A worm reducer with its motor, 8 kg in all, hangs under a tilting head. Its hollow shaft is already centred on a spindle that runs in its own bearing. We need a mount that stops the reducer from turning without pulling it off that centre.

Take the spindle axis as datum. The reducer's lower face has a 69.96 mm pilot that stands out 2.5 mm, and four M8 threads on a 42.5 mm radius at 45 degrees to x. The head's two cheeks end level with that face. Each is 10 mm thick, with centre lines at x = 67 and x = -115.5, and has M5 threads at y = ±30. The cheeks are welded, so expect them to be up to 1 mm out along x.

The torque reaction is up to 145 N m, in either direction. Below the mount, a tie bar passes as the head tilts, and leaves 28 mm under the reducer's face at y = ±30 and 19 mm at y = -45. Yearly need: 400.

Reducer and cheeks end in one plane, so a flat plate can join them: 5 mm S235, 192.5 × 90 mm, laser cut and painted. It also ties the cheeks' lower edges together.

The reducer must find its own centre on the spindle. So the plate's ends are forks, not holes: four slots 6 mm wide, open at the edge. Round M5 screws they let the plate shift about 1.5 mm along x and 0.5 mm along y before it is tightened. Plain 5.5 mm holes would give only 0.25 mm, less than the welding error.

The torque becomes a pair of forces across the cheeks: 145 N m / 0.1825 m = about 800 N on each side, shared by two clamped screws.

In the middle, a 70.4 mm hole clears the pilot, and four 9 mm holes take the M8 screws. At 5 mm the plate leaves room for the screw heads above the tie bar.

The model, in build123d:

```python
"""Reducer plate."""

import math
from build123d import *

SPINDLE_X = 25  # the middle between the uprights lies halfway from the spindle to the worm, and so the spindle is off it
PLATE = 5
FRAME_X = 110  # outer face of an upright
FRAME_GAP = 2 * (FRAME_X - 2 * PLATE)
CLEARANCE = {3: 3.4, 4: 4.5, 5: 5.5, 6: 6.6, 8: 9, 10: 11}  # ISO 273, medium
BUSH_FLANGE_T = 1.5
SIDE_PLAY = 3  # at the left bush; it takes up the plates' thickness and the pull of the welds
DISC_T = 4
DISC_SUNK = 1
HOUSING_PILOT = 70
HOUSING_SCREW = 8
HOUSING_SCREW_R = 42.5
CHEEK_T = 10
CRADLE_RIGHT, CRADLE_LEFT = FRAME_GAP / 2 - DISC_T + DISC_SUNK - CHEEK_T, SIDE_PLAY + BUSH_FLANGE_T + CHEEK_T - FRAME_GAP / 2  # inner faces of the cheeks
REDUCER_PLATE_W = 90
PLATE_PILOT_PLAY = 0.4
PLATE_SCREW = 5
PLATE_SCREW_Y = (-30, 30)


def polar(radius, degrees):
    return radius * math.cos(math.radians(degrees)), radius * math.sin(math.radians(degrees))


def ring_of(radius, count, start=0):
    return [polar(radius, start + 360 * k / count) for k in range(count)]


HOUSING_SCREWS = ring_of(HOUSING_SCREW_R, 4, 45)
PLATE_SCREWS = [(x - SPINDLE_X, y) for x in (CRADLE_RIGHT + CHEEK_T / 2, CRADLE_LEFT - CHEEK_T / 2) for y in PLATE_SCREW_Y]


def reducer_plate_flat():
    """About the spindle's axis."""
    with BuildSketch() as flat:
        with Locations(((CRADLE_RIGHT + CRADLE_LEFT) / 2 - SPINDLE_X, 0)):
            RectangleRounded(CRADLE_RIGHT - CRADLE_LEFT + 2 * CHEEK_T, REDUCER_PLATE_W, 3)
        Circle((HOUSING_PILOT + PLATE_PILOT_PLAY) / 2, mode=Mode.SUBTRACT)
        with Locations(*[(x + math.copysign(CHEEK_T / 2 - 1, x), y) for x, y in PLATE_SCREWS]):
            SlotCenterToCenter(CHEEK_T, CLEARANCE[PLATE_SCREW] + 0.5, mode=Mode.SUBTRACT)
    return flat.sketch


with BuildPart() as plate:
    extrude(reducer_plate_flat(), PLATE)
    with Locations(*HOUSING_SCREWS):
        Hole(CLEARANCE[HOUSING_SCREW] / 2)

result = plate.part
```
